Behind the mesh of a chair's back, this part gives the sitter's loins firmer support than the mesh alone. It spans two upright 22 mm steel tubes, 458 mm apart on centre, which curve forward and reach their foremost point 171 mm above their feet; threaded bushes stick out of the tubes up to 125 mm, and the mesh is pulled over everything afterwards and sewn to this part, so nothing hard or thick may show through. In the worst case it takes the whole 667 N push on the back and may then give about 40 mm, and the yearly need is 20,000.

Nothing hard may show through the mesh, so the support is cloth rather than a plate: a band of fabric webbing, 1 mm thick and 50 mm high.

It goes right round both tubes as a closed loop, about 990 mm long, and is sewn shut in place. Its shape keeps it on the tubes, so they need no hooks or holes. It does not keep the band at its height: the tubes run parallel, and only friction stops the loop from creeping up or down them. The band is therefore sewn to the mesh once that is on. The loop has a front and a rear run, 22 mm apart. A light push meets only the front run. A hard one brings it against the rear run, and both then share the load.

At 40 mm of give, the rear run is pushed back 18 mm. With equal tension all round the loop, 667 N then pulls each run with about 1.3 kN, or 27 N per millimetre of width.

The band lies from 139 to 189 mm above the tubes' feet. That covers the foremost point of their curve and stays 14 mm above the bushes.

CAD program (FreeCAD, mm):

```python
"""Lumbar band."""

from math import cos, radians, sin
import FreeCAD as App
import Part
from FreeCAD import Vector

CLOTH = 1
BACK_Y = 229
FRAME_D = 22
BACK_FOOT, BACK_RISE, BACK_BEND, SWELL, LEAN = 61, 54, 100, 17, 17
BAND_Z = 139
BAND_W = 50


def wrap(radius):
    """What a cloth encloses when it is drawn round both side tubes."""
    a, b = Vector(radius, -BACK_Y, 0), Vector(radius, BACK_Y, 0)
    c, d = Vector(-radius, BACK_Y, 0), Vector(-radius, -BACK_Y, 0)
    slot = Part.Face(Part.Wire([
        Part.LineSegment(a, b).toShape(),
        Part.Arc(b, Vector(0, BACK_Y + radius, 0), c).toShape(),
        Part.LineSegment(c, d).toShape(),
        Part.Arc(d, Vector(0, -BACK_Y - radius, 0), a).toShape(),
    ]))

    # The straight rise below the lumbar bend, and the bend itself
    rise = slot.extrude(Vector(0, 0, -BACK_RISE))
    bend = slot.revolve(Vector(-BACK_BEND, 0, 0), Vector(0, -1, 0), SWELL + LEAN)
    body = rise.fuse(bend)

    # The bend starts at the top of the rise, which leans forward by SWELL
    swell = radians(SWELL)
    body.Placement = App.Placement(
        Vector(
            BACK_BEND * (1 - cos(swell)) + BACK_RISE * sin(swell),
            0,
            BACK_FOOT + BACK_BEND * sin(swell) + BACK_RISE * cos(swell),
        ),
        App.Rotation(Vector(0, 1, 0), SWELL),
    )
    return body


band = (
    wrap(FRAME_D / 2 + CLOTH)
    .cut(wrap(FRAME_D / 2))
    .common(Part.makeBox(200, 600, BAND_W, Vector(-100, -300, BAND_Z)))
)

result = band
Part.show(result)
```
